The front of a switchgear housing on the right of a clean-room machine needs a fixed frame round its control door, 40 times a year. Taking the inner lower front corner as datum, with x away from the machine, the housing's wall stands at x 0 to 2, its roof and floor have their outer faces at heights 931 and 2 and begin 4 behind the front, and a removable side panel, 933 high with its face at x 204, begins 32 behind the front. The door, 140 x 788 and about 3 kg, lies flush with its near edge at x 25 and its lower edge at height 48, and turns on pivots at x 157, 9 behind the front, whose two lugs sit on the back of this part above and below the door; it must open by at least 90°.

As the visible face round a flush door, this part is a shallow tray of 304 sheet, 2 thick, laser-cut and folded, 204 x 933 and 30 deep.

Only top, bottom and outer side have flanges. Those at top and bottom lap 26 over the housing's roof and floor, where they are spot-welded. The outer one ends 2 short of the side panel. A flange on the inner side would run into the housing's wall, so that edge stays flat.

The opening is 144 x 792, which leaves 2 all round the door. It stands nearer the machine: 23 of sheet remain on that side and 37 on the hinge side.

The gap also sets the swing. The opening's edge is 10 beside the pivot and the face 9 in front of it, so the door meets the edge at 2 × atan(10/9) = 96°.

The part in CadQuery (millimetres):

```python
"""Electrical front cover.

The origin is the middle of its outer face; x points toward the machine, y up and z to the rear.
The constants give places in the machine, x from its middle and heights from the ground: the brief's datum lies at x 380, height 135.
"""

import math

import cadquery as cq

HALF = 380  # from the machine's middle to the cover's inner edge
SHEET = 2  # inside bend radius: one thickness
SIDE_X = 584
SIDE_BOTTOM = 135
SIDE_TOP = 1068
SIDE_W = SIDE_X - HALF
SIDE_H = SIDE_TOP - SIDE_BOTTOM
SIDE_MID_X = HALF + SIDE_W / 2
SIDE_MID_Z = SIDE_BOTTOM + SIDE_H / 2
COVER_DEPTH = 30
SEAM = 2
SWITCH_X = 475
SWITCH_DOOR_W = 140
SWITCH_DOOR_BOTTOM = 183
SWITCH_DOOR_TOP = 971

outer, gap = 2 * SHEET, 0.4
flat_x = SIDE_W / 2 - outer
flat_y = SIDE_H / 2 - outer
wall_h = COVER_DEPTH - outer


def quarter_ring(plane, start, inner, outer):
    """The section of a bend that leaves the floor at x = start and turns up."""
    s = math.sqrt(0.5)
    return (
        cq.Workplane(plane)
        .moveTo(start, 0)
        .threePointArc((start + outer * s, outer - outer * s), (start + outer, outer))
        .lineTo(start + inner, outer)
        .threePointArc((start + inner * s, outer - inner * s), (start, outer - inner))
        .close()
    )


# A tray with its outer face on z = 0 and flanges toward +z, open at +x
floor = cq.Workplane("XY", origin=(-flat_x, 0, 0)).box(
    flat_x + SIDE_W / 2, 2 * flat_y, SHEET, centered=(False, True, False)
)

# The top and bottom flanges close the corners
end_plane = cq.Plane(origin=(-flat_x, 0, 0), xDir=(0, 1, 0), normal=(1, 0, 0))
end_bend = quarter_ring(end_plane, flat_y, SHEET, outer).extrude(flat_x + SIDE_W / 2)
end_wall = cq.Workplane("XY", origin=(0, SIDE_H / 2 - SHEET, outer)).box(
    SIDE_W, SHEET, wall_h, centered=(True, False, False)
)

side_plane = cq.Plane(origin=(0, 0, 0), xDir=(-1, 0, 0), normal=(0, 1, 0))
side_bend = quarter_ring(side_plane, flat_x, SHEET, outer).extrude(flat_y, both=True)
side_wall = cq.Workplane("XY", origin=(-SIDE_W / 2, 0, outer)).box(
    SHEET, SIDE_H - 2 * (SHEET + gap), wall_h, centered=(False, True, False)
)

window = (
    cq.Workplane("XY")
    .box(
        SWITCH_DOOR_W + 2 * SEAM,
        SWITCH_DOOR_TOP - SWITCH_DOOR_BOTTOM + 2 * SEAM,
        2 * SHEET,
    )
    .edges("|Z")
    .fillet(1)
    .translate((SIDE_MID_X - SWITCH_X, (SWITCH_DOOR_BOTTOM + SWITCH_DOOR_TOP) / 2 - SIDE_MID_Z, 0))
)

cover = (
    floor.union(end_bend)
    .union(end_bend.mirror("XZ"))
    .union(side_bend)
    .union(end_wall)
    .union(end_wall.mirror("XZ"))
    .union(side_wall)
    .cut(window)
)

result = cover
```
